Design the tie between neighbouring arm blocks in a six-arm drone hub. Each arm brings up to 57 N m of bending into its block. Without ties, the decks above and below the blocks could slide over each other.

Measure from the hub axis and the arm plane. The blocks' outer faces stand 144 mm out, square to arms 60° apart. On each face a socket's flange, 43 mm across, is drawn down by four M4 screws at 9 mm to either side and 15 mm above and below the arm's axis. The tie is clamped under half of that flange, and the next tie takes the other half. The socket's 26 mm pilot and a 3 mm dowel, 17.5 mm above the axis, pass between them.

The decks lie 22 mm above and 30 mm below the plane. The hub's cover has an inside radius of 168 mm at the plane and 162 mm at 20 mm below it. Six per aircraft, 600 a year.

Sheet suits this tie: it is stiff in its own plane, where the shear acts, and can be clamped under the flanges without fasteners of its own. I use 1 mm 5052, laser cut and bent on 2 mm inner radii. All ties have the same thickness, so each flange sits level on its two halves.

A single 60° fold would put the corner 166 mm from the hub axis and into the cover at the lower edge. Two 10° kinks beside the flanges and a 40° fold in the middle bring it in to 155 mm.

The height is 40 mm, which clears both decks. Each end starts 2 mm from the arm's centre line, 0.5 mm clear of the dowel, and has a 26.5 mm arc for the pilot and two 4.5 mm screw holes. A 26 mm hole in each leg leaves 7 mm above and below, and the two together save about 3 g.

The part in build123d (millimetres):

```python
"""Hub web. Ties one root block to the next, so that the decks can't shear against each other. Each end is clamped under half of a socket's flange."""

import math
from build123d import *

def sin(degrees):
    return math.sin(math.radians(degrees))


def cos(degrees):
    return math.cos(math.radians(degrees))


def tan(degrees):
    return math.tan(math.radians(degrees))


def polar(radius, degrees):
    return radius * cos(degrees), radius * sin(degrees)


ARM_COUNT = 6
ARM_STEP = 360 / ARM_COUNT
SIDES = (-1, 1)
CORNERS = [(i, j) for i in SIDES for j in SIDES]
M4_CLEAR = 4.5
BLOCK_IN = 122
BLOCK_L = 22
BLOCK_OUT = BLOCK_IN + BLOCK_L
ROOT_SCREWS = [(i * 9, j * 15) for i, j in CORNERS]
WEB_T, WEB_H, WEB_START, WEB_KNEE, WEB_KINK, WEB_BEND_R, WEB_HOLE, WEB_NOTCH_D = 1, 40, 2, 24, 10, 2, 26, 26.5
WEB_MIDDLE, WEB_FOLD = Plane.XZ.rotated((0, 0, ARM_STEP / 2)), ARM_STEP - 2 * WEB_KINK
WEB_OFFSET = BLOCK_OUT * cos(WEB_KINK) + WEB_KNEE * sin(WEB_KINK)
WEB_LEG = math.dist((BLOCK_OUT, WEB_KNEE), polar(WEB_OFFSET / cos(WEB_FOLD / 2), ARM_STEP / 2))

with BuildPart() as cuts:
    with BuildSketch(Plane.YZ.offset(BLOCK_OUT)):
        Circle(WEB_NOTCH_D / 2)
        with Locations(ROOT_SCREWS):
            Circle(M4_CLEAR / 2)
    extrude(amount=WEB_T)
    with Locations(Pos(BLOCK_OUT, WEB_KNEE) * Rot(0, 0, WEB_KINK) * Pos(0, WEB_LEG / 2)):
        Cylinder(WEB_HOLE / 2, 4 * WEB_T, rotation=(0, 90, 0))
    mirror(about=WEB_MIDDLE)
with BuildPart() as web:
    with BuildSketch():
        with BuildLine():
            faces = []
            for lift in (0, WEB_T):
                tab = [Vector(BLOCK_OUT + lift, y) for y in (WEB_START, WEB_KNEE + lift * tan(WEB_KINK / 2))]
                far_tab = [Vector(corner.X, -corner.Y).rotate(Axis.Z, ARM_STEP) for corner in reversed(tab)]
                FilletPolyline(*tab, polar((WEB_OFFSET + lift) / cos(WEB_FOLD / 2), ARM_STEP / 2), *far_tab, radius=WEB_BEND_R + lift)
                faces.append((tab[0], far_tab[-1]))
            for ends in zip(*faces):
                Line(*ends)
        make_face()
    extrude(amount=WEB_H / 2, both=True)
    add(cuts.part, mode=Mode.SUBTRACT)

result = web.part
```
